Design the plate that turns the basket of a spin dryer from above and closes it over the laundry. It stays with the lid; the basket stands on its own pivot, and the two part whenever the lid is lifted.

Sizes in mm from the shoulder of the drive shaft, z up.

- Shaft: 15.2 across at its shoulder, with a hexagon 10 across flats and 11.4 long below the shoulder. A 4.8 × 13 screw with a 15 mm washer goes in from below.
- Basket's mouth: a shelf at z = 9.3 from radius 135.5 to 141.5, and a collar round it up to z = 23.3. On the shelf stand 48 radial teeth, 1.5 thick, with pointed tops.
- Basket below the shelf: four flutes stand in from its wall. Their ends slope inward and down, from radius 135.5 at the shelf to 123.8 at z = -15.7; stay inside them.
- Lid above: stay under z = 1 inside radius 65, and under z = 10 out to radius 110.
- 1.76 N·m, both ways, at 400 rpm.
- The basket may stand at any angle, and a little off centre, as the lid comes down.
- Wet, 50 °C; 50,000 a year.

The lid's underside hangs into the basket's mouth, so the plate becomes a pan: a 2 mm floor 12 mm below the shoulder, and a wall that rises round the lid's ribs. It is injection-moulded in PP.

The wall is a 25 degree cone, which draws the basket to the middle as the lid comes down. Its rim then runs inside the teeth with 1 mm of room.

Four dogs, 2.4 mm thick, stand out from the rim and drop between the teeth. They are pointed, and one is 2.5 mm longer, so that it alone chooses the side and the others follow. If one dog takes all the torque, 1.76 N·m / 0.137 m = 13 N bends it at about 6 MPa.

The hub has a hexagon 10.1 mm across flats at its top, 12 mm long. The shaft's hexagon is 0.6 mm shorter, so the washer clamps the plate and not the shaft. Twelve ribs stiffen the floor, and twelve 6 mm holes drain it.

The part in CadQuery (millimetres):

```python
"""Drive plate, z up from the underside of its floor, which is 12 mm below the shaft's shoulder."""

import cadquery as cq
from math import cos, radians, tan

WALL, THIN, RIB = 2.5, 2, 1.5
DRAFT = 0.6  # degrees on ribs, bosses and bores
END_PLAY = 0.8
TUB_Z = 28
TUB_H = 272
LID_H = 12.5
WELL_H = 33
SHAFT_D, HEX_AF, HEX_L = 16, 10, 12
PINION_BUSH = (SHAFT_D, 36, 24)
PLATE_RIBS, PLATE_RIB_H, PLATE_HOLE_D, PLATE_HOLE_R = 12, 7, 6, 112  # the drive plate
DOGS, DOG_T, DOG_LEAD, LEAD_IN = 4, 2.4, 2.5, 25  # its dogs, and the degrees of its cone and of all points
RIM_GAP, RIM_LIFT = 1, 3  # its room in the basket's collar: all round, and over the shelf
BASKET_Z = 49.5
SHELF_Z = 207
BASKET_H = 221
MOUTH_R = 135.5
COLLAR_R = 141.5
SEAM_Z = TUB_Z + TUB_H + WALL
TOP_Z = SEAM_Z + LID_H
PINION_Z = TOP_Z - WELL_H + THIN
SHAFT_L = PINION_BUSH[1] + END_PLAY
PLATE_Z = PINION_Z - SHAFT_L - HEX_L


def lean(height, angle=DRAFT):
    return abs(height) * tan(radians(angle))


def dog(x0, x1, width, z0, z1):
    """A rib along X that hangs from z0 and ends at z1 in a rounded point."""
    half = width / 2
    shoulder = z1 + half / tan(radians(LEAD_IN))
    root = half + lean(shoulder - z0)
    side = (
        cq.Workplane("XZ")
        .polyline([(x0, z0), (x1, z0), (x1 - lean(z1 - z0), z1), (x0, z1)])
        .close()
        .extrude(width, both=True)
    )
    return (
        cq.Workplane("YZ", origin=(x0, 0, 0))
        .polyline([(-root, z0), (-half, shoulder), (0, z1), (half, shoulder), (root, z0)])
        .close()
        .extrude(x1 - x0)
        .edges("<Z")
        .fillet(0.25)
        .intersect(side)
    )


def hexagon(across, length):
    """A hexagonal bore up from z = 0, which is so wide across its flats at the top."""
    return (
        cq.Workplane("XY")
        .polygon(6, (across - 2 * lean(length)) / cos(radians(30)))
        .workplane(offset=length)
        .polygon(6, across / cos(radians(30)))
        .loft()
    )


def plate_holes():
    hole = cq.Solid.makeCone(PLATE_HOLE_D / 2 - lean(THIN), PLATE_HOLE_D / 2, THIN)
    return (
        cq.Workplane("XY")
        .polarArray(PLATE_HOLE_R, 180 / PLATE_RIBS, 360, PLATE_RIBS)
        .eachpoint(lambda loc: hole.moved(loc))
    )


knee, top = BASKET_Z + SHELF_Z + RIM_LIFT - PLATE_Z, BASKET_Z + BASKET_H - PLATE_Z
r = MOUTH_R - RIM_GAP
foot = r - lean(knee, LEAD_IN)
hub = SHAFT_D / 2 + THIN / 2

# A pan: its cone draws the basket's collar to the middle, and its rim then runs inside the teeth
plate = (
    cq.Workplane("XZ")
    .polyline([
        (0, 0), (foot, 0), (r - lean(top - knee), knee), (r, top),
        (r - THIN, top), (r - THIN - lean(top - knee), knee + 0.4), (foot - 1.3, THIN),
        (hub, THIN), (hub - lean(HEX_L - THIN), HEX_L), (0, HEX_L),
    ])
    .close()
    .revolve(360, (0, 0), (0, 1))
)
# The hub has the two smallest circles; the next is the inner corner of the pan
plate = plate.edges("%CIRCLE").edges(cq.selectors.RadiusNthSelector(2)).fillet(1)
plate = plate.faces("<Z").edges().fillet(3)

# Ribs from the hub into the wall of the pan
ribs = (
    cq.Workplane("XY", origin=(0, 0, THIN))
    .polarArray((SHAFT_D / 2 + r) / 2, 0, 360, PLATE_RIBS)
    .rect(r - SHAFT_D / 2, RIB)
    .extrude(PLATE_RIB_H, taper=DRAFT)
    .intersect(cq.Workplane(obj=cq.Solid.makeCone(r - 1 - lean(knee, LEAD_IN), r - 1, knee)))
)
plate = plate.union(ribs)

# Pointed dogs drop between the teeth; the first is longer, and chooses the side for all
for k in range(DOGS):
    tooth = dog(r - 1, COLLAR_R - 2 * RIM_GAP, DOG_T, top, knee - 0.5 + DOG_LEAD * (k > 0))
    plate = plate.union(tooth.rotate((0, 0, 0), (0, 0, 1), k * 360 / DOGS))

plate = plate.cut(hexagon(HEX_AF + 0.1, HEX_L)).cut(plate_holes())

result = plate
```
